- In a hollow robot wrist joint, four wires (a row 5.6 mm wide) pass through a shaft turning at 3,000 rpm. This part keeps them off it, and carries the output's angle to an encoder at the far end.
- Heights from its end in the output flange: seat Ø12.04, 7.5 mm deep, with a stop at 0.
- Round it turns the rotor shaft, bore Ø13.
- The shaft carries a seal whose lip, Ø11.6 when free, runs on Ø12 at 36 to 39 mm. Shaft and seal go on over the tube's far end, lip first.
- Encoder ring: bore Ø11 with a flat 5.2 mm from the axis, 3 mm thick, lower face at 80.5 mm, held by a set screw.
- A plastic guide with an Ø11.04 bore steadies the far end, from 84 mm to at most 86.4.
- 1,200 a year.

The seal's lip decides the material. It rubs on Ø12 at 3,000 rpm, or 1.9 m/s, which would groove soft steel or aluminium. I use 420 stainless, hardened and then ground for the lip.

Drawn tube gives the form almost for free. The outside stays Ø12 for 80.5 mm, which leaves 0.5 mm to the spinning shaft all round. The bore is 8.5 mm, so the row of wires has room to twist.

At the far end the tube is turned down to Ø10.98. The shoulder sets the encoder ring's height, and a flat 0.3 mm deep sets its angle and takes the set screw, so the ring comes off without breaking a bond. The end runs on to 86 mm, into the guide.

The shoulder's Ø12 edge is sharp and stands 0.2 mm a side proud of the seal's free lip, which must pass over it and can be cut. A lead-in down to Ø11.4 would leave the encoder ring only 0.2 mm of shoulder, which the broken edge of its bore can use up. So the shoulder stays whole, and a smooth fitting sleeve covers its edge whenever the seal goes on: bore Ø11.05, outside Ø12.1, pushed up to the shoulder, with a closed nose that tapers to Ø10 beyond the tube's end. It passes through the shaft's Ø13 bore, and is drawn off before the encoder ring goes on. It is an assembly tool, kept for repairs too, so it is no part of the model below.

At the other end the tube is bonded into its seat. Both rims are broken by 0.3 mm where the wires pass.

The model, in CadQuery:

```python
"""Small wire tube. Its end in the output flange, the brief's 0, is at z = -50; z runs toward the encoder."""

import cadquery as cq

BOND_GAP = 0.02
EDGE = 0.3
TUBE_FLAT = 0.3

tube = (12, 8.5)
tube_step = 11
tube_z = -50
step_z = 30.5
tube_top = 36

step_d = tube_step - BOND_GAP
tube_flat = tube_step / 2 - TUBE_FLAT

# the shoulder stays whole for the code ring; a fitting sleeve takes the seal's lip over its edge
body = (
    cq.Workplane("XY", origin=(0, 0, tube_z))
    .circle(tube[0] / 2)
    .extrude(step_z - tube_z)
    .union(cq.Workplane("XY", origin=(0, 0, step_z)).circle(step_d / 2).extrude(tube_top - step_z))
    .cut(cq.Workplane("XY", origin=(0, 0, tube_z)).circle(tube[1] / 2).extrude(tube_top - tube_z))
    .faces("<Z or >Z")
    .edges()
    .chamfer(EDGE)
)

# clocks the code ring
flat = cq.Workplane("XY", origin=(tube_flat, 0, step_z)).box(
    tube[0], tube[0], tube[0], centered=(False, True, False)
)

result = body.cut(flat)
```
